Design the left foot of a 2 kg walking robot, together with the supports in which its ankle rolls. The datum is where the ankle's roll and pitch axes cross, 25 above the floor.

At the rear, a horn's flat front face is 21 back; two M3 screws come forward through it 15 below the axis, 4.25 either side, and a 7 mm screw head stands 2.4 forward of it on the axis. At the front, a flanged bearing, 8 mm across with a 9.2 flange, seats with the flange's inner face 20.9 forward. The ankle block between reaches 17.5 forward; it rolls 30° each way, coming with the shin's fork to 19.5 below the axis, and goes in from above with its horn fitted. The right leg stands 53 inward on a mirrored foot. The robot must balance on one foot, with up to 20 N on the toe, on smooth tables. The roll servo stalls at 1.7 N m. 1,000 a year.

Screwed-on supports would add pieces, and screws that can work loose. I bend both supports up out of the sole itself, so the underside stays flat. It is one laser-cut piece of 2 mm 5052-H32.

The sole is 63 wide and 109 long, 65 of it forward of the axis. Inward it reaches 22.5, which leaves 8 mm to the other foot; outward it reaches 40.5, for balance on one leg. Its corners are cut off and rounded.

The front tab is 15 wide, with a round end and a reamed bearing seat. The rear one is 18.5 wide, with clinch nuts for the M3 screws and an open 7.5 mm notch that lets the block down past its centre screw. Slits beside the bends keep them from tearing.

The tabs leave windows, and the front one weakens the toe. There 46.4 mm of width remain: 20 N x 48 mm over 46.4 x 2² / 6 = 31 mm³ gives 31 MPa, far below yield.

The part in OpenSCAD (millimetres):

```openscad
// Left foot.

$fn = 96;
eps = 0.01;

ANKLE_Z = 25;
T = 1.5;
T_HEAVY = 2;
K_FACTOR = 0.38;
NUT_HOLE = 4.2;
HORN_D = 18.5;
HORN_PCD = 13;
NOTCH_D = 7.5;
LEAD_IN = 0.3;
ROLL_SCREW = [4.25, -15];
FORK_W = HORN_D;
EAR = 2.75;
CRADLE_Y = -14.5;
BEARING_D = 8;
BEARING_W = 3;
BEARING_LIP = 0.6;
BEARING_SEAT = BEARING_D - 0.01;  // N7; the flange and the pivot screw keep the bearing in
POST_L = 3;  // a clinch standoff in the cradle, the ankle block's front bracket, takes the pivot's shoulder screw
PIVOT_FLOAT = 1;
PIVOT_DEPTH = POST_L - T + PIVOT_FLOAT + BEARING_W - BEARING_LIP;  // from the cradle to the outside of the leg that holds the bearing
FRONT_LEG_Y = CRADLE_Y - T - PIVOT_DEPTH;
REAR_LEG_Y = 21;
FOOT_IN = -22.5;
FOOT_OUT = 40.5;
FOOT_TOE = -65;
FOOT_HEEL = 44;
FOOT_FLAT = 16;
FOOT_CHAMFER = 5;
FOOT_TAB_W = 15;
LANCE_GAP = 0.8;

root = 2 * T_HEAVY - ANKLE_Z;
middle = (FOOT_IN + FOOT_OUT) / 2;
// y of the bend, half width, height of the tip above the roll axis
tabs = [
    [FRONT_LEG_Y + 2 * T_HEAVY, FOOT_TAB_W / 2, FOOT_TAB_W / 2],
    [REAR_LEG_Y + T_HEAVY, FORK_W / 2, EAR]
];

function allowance(t) = PI / 2 * t * (1 + K_FACTOR);

function arc(r, from, to, steps = 24) =
    [for (i = [0 : steps]) let (a = from + (to - from) * i / steps) r * [cos(a), sin(a)]];

// The direction that faces out of a counterclockwise outline's edge from a to b.
function facing(a, b) = atan2(b[1] - a[1], b[0] - a[0]) - 90;

function round_corner(before, corner, after) =
    let (
        start = facing(before, corner),
        turn = (facing(corner, after) - start + 360) % 360,
        r = corner[2],
        mid = start + turn / 2,
        centre = [corner[0], corner[1]] - r / cos(turn / 2) * [cos(mid), sin(mid)]
    )
    [for (p = arc(r, start, start + turn)) centre + p];

// A convex polygon, counterclockwise; the third number rounds the corner.
module outline(corners) {
    n = len(corners);
    polygon([
        for (i = [0 : n - 1])
            each round_corner(corners[(i + n - 1) % n], corners[i], corners[(i + 1) % n])
    ]);
}

module symmetric(half) {
    n = len(half);
    outline(concat(half, [for (i = [n - 1 : -1 : 0]) [-half[i][0], half[i][1], half[i][2]]]));
}

// The window out of which a tab is bent, with a relief slot at each end of the bend.
module window(y, half, tip) {
    length = allowance(T_HEAVY) - root + tip + LANCE_GAP;
    translate([-half - LANCE_GAP, y - length])
        square([2 * (half + LANCE_GAP), length]);
    for (s = [-1, 1])
        hull()
            for (e = [-1, 1])
                translate([s * (half + LANCE_GAP / 2), y + e * (T_HEAVY - LANCE_GAP / 2)])
                    circle(d = LANCE_GAP);
}

module sole() {
    half_width = FOOT_OUT - middle;
    translate([0, 0, -ANKLE_Z])
        linear_extrude(T_HEAVY)
            difference() {
                translate([middle, 0])
                    symmetric([
                        [FOOT_FLAT, FOOT_TOE, 5],
                        [half_width, FOOT_TOE + FOOT_CHAMFER, 1.5],
                        [half_width, FOOT_HEEL - FOOT_CHAMFER, 1.5],
                        [FOOT_FLAT, FOOT_HEEL, 5]
                    ]);
                for (tab = tabs)
                    window(tab[0], tab[1], tab[2]);
            }
}

// The quarter bend from the sole up to a leg; its ends reach into both.
module fold(y, half, t) {
    translate([0, y, root])
        rotate([90, 0, 90])
            linear_extrude(2 * half, center = true)
                polygon(concat(
                    arc(2 * t, 180, 270),
                    [[eps, -2 * t], [eps, -t]],
                    arc(t, 270, 180),
                    [[-t, eps], [-2 * t, eps]]
                ));
}

// A fork's leg with two ears and the notch that passes the horn's centre screw.
module fork_end() {
    difference() {
        union() {
            translate([-FORK_W / 2, root])
                square([FORK_W, -root]);
            for (s = [-1, 1])
                translate([s * HORN_PCD / 2, 0])
                    circle(EAR);
        }
        circle(d = NOTCH_D);
    }
}

module round_end(radius) {
    translate([-radius, root])
        square([2 * radius, -root]);
    circle(radius);
}

// A reamed seat with a lead-in, on the outer face of a fork's leg.
module bearing_seat(t) {
    sink = BEARING_D + 2 * LEAD_IN;
    translate([0, 0, -eps]) {
        cylinder(h = t + 2 * eps, d = BEARING_SEAT);
        cylinder(h = (sink - BEARING_SEAT) / 2 + eps, d1 = sink + 2 * eps, d2 = BEARING_SEAT);
    }
}

// The legs of the roll fork: bearing seat in front, roll horn behind.
module roll_legs() {
    difference() {
        translate([0, FRONT_LEG_Y + T_HEAVY, 0])
            rotate([90, 0, 0])
                linear_extrude(T_HEAVY)
                    round_end(FOOT_TAB_W / 2);
        translate([0, FRONT_LEG_Y, 0])
            rotate([-90, 0, 0])
                bearing_seat(T_HEAVY);
    }
    translate([0, REAR_LEG_Y, 0])
        rotate([90, 0, 0])
            linear_extrude(T_HEAVY)
                difference() {
                    fork_end();
                    for (s = [-1, 1])
                        translate([s * ROLL_SCREW[0], ROLL_SCREW[1]])
                            circle(d = NUT_HOLE);
                }
}

module left_foot() {
    union() {
        sole();
        for (tab = tabs)
            fold(tab[0], tab[1], T_HEAVY);
        roll_legs();
    }
}

left_foot();
```
